Rain and dust must stay out of a transformer cabinet, 892 × 545 mm over its walls, through a removable cover on top that fitters take off before each crane lift. The cover closes on a flat rim of 892 × 619 mm; from the rim's centre and top face, six M12 threads sit at 0 and ±298 mm along the length and ±295 mm front to back, with solid stops 5 mm high and bolts that end 21 mm below the face, while a foam seal 8 mm thick when free and 20 mm wide surrounds an opening of 846 × 519 mm. Plan on 300 a year for outdoor use at IP54, in a space of at most 1100 × 700 mm.

I chose a shallow tray of 2 mm DC01, laser cut, folded on four sides and powder coated. It measures 902 × 625 mm, which leaves 3 mm between skirt and rim at each end and 1 mm at front and back.

The skirts bring the height to 38 mm. They end 31 mm below the rim's top face and 10 mm below the bolt ends, so water drips off clear of seal and threads. Front and back, the skirt stands 38 mm off the walls.

The six 13.5 mm holes lie outside the foam, so a leak at a bolt does not enter the cabinet. The stops set the foam at 5 mm, a squeeze of 37.5 %.

The corners stay open as narrow slits, which saves four welds. They lie outside the rim, and water that enters there falls past it.

The ends reach 153 mm beyond the last bolts. The end skirts stiffen them, but even pressure on the foam there is still to be tested.

The model, in CadQuery:

```python
"""Roof. A tray with its top on z = 0; the four skirts leave a slit at each corner."""

import cadquery as cq

SHEET = 2
ROOF_L, ROOF_D, SKIRT = 902, 625, 38
ROOF_BOLT_PITCH, ROOF_BOLT_Y = 298, 295
CLEAR = {4: 4.5, 6: 6.6, 8: 9, 10: 11, 12: 13.5}  # clearance holes by thread
SIDES = (-1, 1)
ROOF_HOLES = [(i * ROOF_BOLT_PITCH, s * ROOF_BOLT_Y) for s in SIDES for i in (-1, 0, 1)]


def channel(plane, span, run):
    """A sheet folded down at both ends of its span."""
    x = span / 2
    return (
        cq.Workplane(plane)
        .moveTo(-x, -SKIRT)
        .lineTo(-x, -2 * SHEET)
        .tangentArcPoint((2 * SHEET, 2 * SHEET))
        .lineTo(x - 2 * SHEET, 0)
        .tangentArcPoint((2 * SHEET, -2 * SHEET))
        .lineTo(x, -SKIRT)
        .lineTo(x - SHEET, -SKIRT)
        .lineTo(x - SHEET, -2 * SHEET)
        .tangentArcPoint((-SHEET, SHEET))
        .lineTo(-x + 2 * SHEET, -SHEET)
        .tangentArcPoint((-SHEET, -SHEET))
        .lineTo(-x + SHEET, -SKIRT)
        .close()
        .extrude(run / 2 - 2 * SHEET, both=True)
    )


result = (
    channel("XZ", ROOF_L, ROOF_D)
    .union(channel("YZ", ROOF_D, ROOF_L))
    .copyWorkplane(cq.Workplane("XY"))
    .pushPoints(ROOF_HOLES)
    .hole(CLEAR[12])
)
```
